The lower leg of a wheeled walking rover is built from two 3 mm aluminium plates, and this part holds them apart. Their inner faces lie 22 mm from each other, with 3.4 mm holes for M3 screws on the leg's centre line, 92 and 132 mm below the knee axis. A cross web's rear face lies 13 mm ahead of that line, and a 3.5 mm cord loops round the upper spacer. The cord is slack while the knee is bent, but 5 degrees short of straight it checks the knee against its spring, and pulls the spacer with about 50 N. The wheel pushes the leg sideways with up to 30 N; twelve spacers are needed a year, for use in dry sand.

The length must match from piece to piece, or the plates won't lie parallel. The spacer is therefore a plain round, cut from 6 mm bright 6061 bar and faced to 22 mm on the lathe, which leaves the outside as bought.

It is drilled through and tapped M3 from both ends. A 10 mm screw through a 3 mm plate takes 7 mm of thread, so two tips leave 8 mm between them. One tapped piece also saves a long bolt, whose nut would stand out further than a screw's head.

Six millimetres leaves 1.5 mm of wall round the thread. With 1 kN of screw tension, the end ring between the plate's 3.4 mm hole and the broken edge at 5.4 mm bears about 72 MPa, which 6061-T6 stands easily. The cord's 50 N, taken at the middle of the 22 mm span, bends the spacer with at most 275 N mm, or 14 MPa, which is little.

The part in CadQuery (millimetres):

```python
"""Shin spacer."""

import cadquery as cq

SHIN_GAP = 22


def bar(d, z0, z1, edge=0.3, bore=0):
    """A round length with broken edges."""
    r = d / 2
    return (
        cq.Workplane("XZ")
        .polyline([(bore / 2, z0), (r - edge, z0), (r, z0 + edge), (r, z1 - edge), (r - edge, z1), (bore / 2, z1)])
        .close()
        .revolve(360, (0, 0), (0, 1))
    )


SPACER_D = 6

result = bar(SPACER_D, 0, SHIN_GAP, bore=3)
```
